Please draw the rear cover for a robot's elbow joint. It hides the drive electronics, keeps out dust and splashes (IP54), and takes knocks from boxes and people, so no sharp edges.

It closes a round barrel, 150 mm outside with a 5.5 mm wall, whose end is cut at 20°. Datum: where the barrel's axis meets that slanted edge, plus outward along the axis. The edge is highest, 27.3 mm, on the side we call 0°. A foam gasket on it is to be squeezed to 2 mm.

Four posts with M3 threads, 6 mm deep, end at 19.2, at radius 54 and at 45°, 135°, 225° and 315°. They carry the cover and set the squeeze. Cables inside rise to about 18 near the axis, and the motor's leads to about 22 at radius 49, a quarter turn from 0°.

The cover must not shift sideways when pushed, and service staff take it off now and then. Yearly need: 400.

PC-ABS is tough enough for knocks and is moulded in colour, so scratches don't show a second layer. Injection moulding also forms the screw wells and ribs, which a formed sheet could not.

The dome has a 3 mm wall and a flat crown 40 mm above the datum. That leaves about 11 mm of side wall where the edge is highest; on the low side a broad curve replaces the corner.

Each screw sits in a 7 mm well inside an 11 mm boss. The boss rests on its post with a 2.5 mm floor, so an M3 × 8 screw gets 5.5 mm of thread and the posts, not the foam, take the clamping force. The screws need an O-ring under the head, which the model still lacks, or splashes would pass from the wells through the screw holes.

Eight ribs reach about 5 mm into the barrel with 0.5 mm of play and stop sideways shift. They are 1.3 mm thick at the tips and still under half the wall at the cover's rim, to limit sink marks there. Their draft thickens them to about 2.2 mm higher up on the low side, so faint sink marks may show on the curve. Walls, wells and ribs all have draft along the axis, so the mould needs no slides.

The rim's outer edge and the mouths of the four wells have a 0.5 mm radius. Left square, they would be sharp where boxes and people knock against the cover, which the brief rules out.

CAD program (CadQuery, mm):

```python
"""Elbow cap. The origin lies on the barrel's axis, 53.9 inside the brief's datum; -z points outward, and +x to the side at 0°."""

import math
import cadquery as cq

SLANT = 20  # of every cap's seam
GASKET_GAP = 2
BEARING_WIDTH = 7
BEARING_SHOULDER = 1.5  # behind the front bearing's outer ring: it takes the wave generator's pull
BEARING_CAP_SUNK = 0.7
COIL_GAP = 1.2  # at both ends of the potted windings
REAR_SPIGOT = 3
POSTS = 4
POST_ANGLE = 45
WELL, WELL_FLOOR, WELL_BOSS = 7, 2.5, 11  # round the cap's screws
EDGE_RADIUS = 0.5  # on the rim's outer edge and the wells' mouths, which people can touch

# they enter the housing, and keep the cap from shifting sideways
RIB_COUNT, RIB_THICK, RIB_DEEP, RIB_PAST, RIB_PLAY = 8, 1.3, 4, 6, 0.5

# Arm
PLATE = 9
POST_R = 54
CAP_POST = 70

# Elbow
D, FRONT, SEAM = 150, 85, 55
CAP_END, CAP_FAR, CAP_NEAR, CAP_WALL = 94, 42, 6, 3
WALL = 5.5
GEAR_SCREW, GEAR_HIGH = 5, 27
MOTOR_STACK, MOTOR_COIL = 20, 6

# the places along the joint's axis, from the output back to the cap
gear_seat = FRONT - 0.5 - GEAR_SCREW - GEAR_HIGH
bearing_cap = gear_seat - BEARING_CAP_SUNK
case_floor = bearing_cap - BEARING_WIDTH - BEARING_SHOULDER
stack_front = case_floor - COIL_GAP - MOTOR_COIL
stack_back = stack_front - MOTOR_STACK
plate_front = stack_back - MOTOR_COIL - COIL_GAP
case_end = plate_front - REAR_SPIGOT
plate_back = case_end - PLATE
cap_seat = plate_back - CAP_POST


def arc_point(start, corner, end, t):
    """A point on the conic that leaves start toward corner and arrives at end from it."""
    return cq.Vector(start) * (1 - t) ** 2 + cq.Vector(corner) * (2 * t * (1 - t)) + cq.Vector(end) * t ** 2


def loop(point, count=48):
    """A smooth closed section through point(angle)."""
    points = [point(k * math.tau / count) for k in range(count)]
    edge = cq.Edge.makeSpline(points, periodic=True, parameters=list(range(count + 1)))
    return cq.Wire.assembleEdges([edge])


def section_between(a, b, half_width):
    """An ellipse through two points of the middle plane y = 0."""
    return loop(lambda angle: (a + b) * 0.5 + (b - a) * (0.5 * math.cos(angle)) + cq.Vector(0, half_width * math.sin(angle), 0), 24)


def cap_dome(inset=0, past=0):
    """The cap's body, lofted from the slanted rim to the flat crown. With inset, the room inside, which runs past the rim."""
    r = D / 2 - inset
    slope, crown = math.tan(math.radians(SLANT)), -CAP_END + inset
    rim = -SEAM - GASKET_GAP / 2 / math.cos(math.radians(SLANT)) + past

    def side(way, corner, t):
        start = rim - way * r * slope
        draft = math.tan(math.radians(1.5)) * (start - crown)
        return arc_point((way * r, 0, start), (way * (r - draft), 0, crown + 0.02 * corner), (way * (r - corner), 0, crown), t)

    def section(t):
        far, near = side(-1, CAP_FAR - 0.6 * inset, t), side(1, CAP_NEAR - 0.6 * inset, t)
        return section_between(far, near, (near.x - far.x) / 2)

    dome = cq.Solid.makeLoft([section(t) for t in (0, 0.06, 0.14, 0.25, 0.37, 0.5, 0.63, 0.75, 0.86, 0.94, 1)])
    return cq.Workplane(obj=dome)


def at_posts(shape):
    """Copies of a shape at the cap's four screws."""
    return (
        cq.Workplane("XY")
        .polarArray(POST_R, POST_ANGLE, 360, POSTS)
        .eachpoint(lambda place: shape.moved(place))
    )


def cap_wells():
    """Pockets and holes for the cap's four screws."""
    floor = cap_seat - WELL_FLOOR
    well = [(0, cap_seat), (1.7, cap_seat), (1.75, floor), (WELL / 2, floor), (WELL / 2 + 0.6, floor - 25), (0, floor - 25)]
    return at_posts(cq.Workplane("XZ").polyline(well).close().revolve(360, (0, 0, 0), (0, 1, 0)).val())


def cap_ribs(wide, long, lead_in=0):
    """Drafted blades that start past the rim, inside the housing, and run toward the crown."""
    growth = 2 * long * math.tan(math.radians(0.6))
    blade = (
        cq.Workplane("XY")
        .center(wide / 2, 0)
        .rect(wide, RIB_THICK)
        .workplane(offset=-long)
        .rect(wide + growth, RIB_THICK + growth)
        .loft()
    )
    if lead_in:
        blade = blade.faces(">Z").edges(">X").chamfer(lead_in)

    radius = D / 2 - WALL - RIB_PLAY - RIB_DEEP
    blades = cq.Workplane("XY")
    for k in range(RIB_COUNT):
        angle = (k + 0.5) * 360 / RIB_COUNT
        tip = RIB_PAST - SEAM - radius * math.cos(math.radians(angle)) * math.tan(math.radians(SLANT))
        blades.add(blade.translate((radius, 0, tip)).rotate((0, 0, 0), (0, 0, 1), angle))
    return blades


def rib_tips():
    return cap_ribs(RIB_DEEP, RIB_PAST + 4, lead_in=1)


def cap_room():
    boss = cq.Solid.makeCone(WELL_BOSS / 2, WELL_BOSS / 2 + 0.6, 25, cq.Vector(0, 0, cap_seat), cq.Vector(0, 0, -1))
    return (
        cap_dome(CAP_WALL, 0.5)
        .cut(at_posts(boss))
        .cut(cap_ribs(RIB_DEEP + WALL, CAP_END))
    )


cap = cap_dome().cut(cap_wells())
skin = sorted(cap.faces().vals(), key=lambda face: face.Area())[-3:]  # rim, side and crown: the wells' mouths are the holes in them
mouths = [edge for face in skin for wire in face.innerWires() for edge in wire.Edges()]
cap = cap.newObject([cap.edges(">Z").val(), *mouths]).fillet(EDGE_RADIUS)  # the highest edge is the rim's

result = cap.cut(cap_room()).union(rib_tips())
```
